- Front ring of a keyless drill chuck. It keeps the jaw nut from moving forward, centres the front of the turning sleeve and covers the gap between sleeve and chuck body.
- Datum: front face of the nut, z = 0. The nut face spans 10.8 to 17.5 mm radius and should have a few tenths of play.
- Chuck body: neck of 21.4 mm diameter up to z = 18.2. The part stays on it for good.
- Sleeve: bore 32 mm, opening to 32.2 mm at its front end at z = 5.5, where it is 35 mm outside. It turns round this part.
- Three jaws stand out of the neck near the nut: 11.7 mm radius at z = 0.2, falling 0.27 mm for each mm forward.
- It knocks against brick and is handled with damp hands.
- Needed: 300,000 a year.

This ring gets knocked against brick, so I make it of solid steel. It is round throughout, which makes it a bar-turning job; free-cutting 11SMnPb30 runs fast and breaks its chips. That steel rusts, hence nickel plating.

It presses on to the neck with a 21.36 mm bore, 0.04 mm tight, over 11.7 mm of length, and needs no screw or clip. Behind that seat the bore opens in a cone to 24.4 mm, which follows the slant of the jaws and clears their backs by about 0.5 mm.

The rear face stops 0.2 mm from the nut and holds it there. The spigot behind the flange is 31.88 mm, a running fit in the sleeve. The flange is 33.6 mm across and 0.5 mm in front of the sleeve, so it hides the joint without rubbing. From there the outside tapers to about 26 mm, with a small bevel at the tip, so the chuck gets into corners.

The part in CadQuery (millimetres):

```python
"""Chuck nose. Its rear face is at z = 0, which lies 0.2 mm in front of the nut's face."""

import cadquery as cq

NECK_D = 21.4
NOSE_X = 175.2
NOSE_BORE = 32
SHELL_END = 180.5


def turned(*profile):
    """Revolves a profile of (radius, z) about z."""
    return cq.Workplane("XZ").polyline(profile).close().revolve(360, (0, 0), (0, 1))


NOSE = [(NOSE_BORE / 2 - 0.06, NOSE_X), (NOSE_BORE / 2 - 0.06, SHELL_END + 0.5), (16.8, SHELL_END + 0.5), (12.9, 191.2), (12, 192.2)]

result = turned(*[(r, x - NOSE_X) for r, x in [*NOSE, (NECK_D / 2 - 0.02, NOSE[-1][1]), (NECK_D / 2 - 0.02, SHELL_END), (12.2, NOSE_X)]])
```
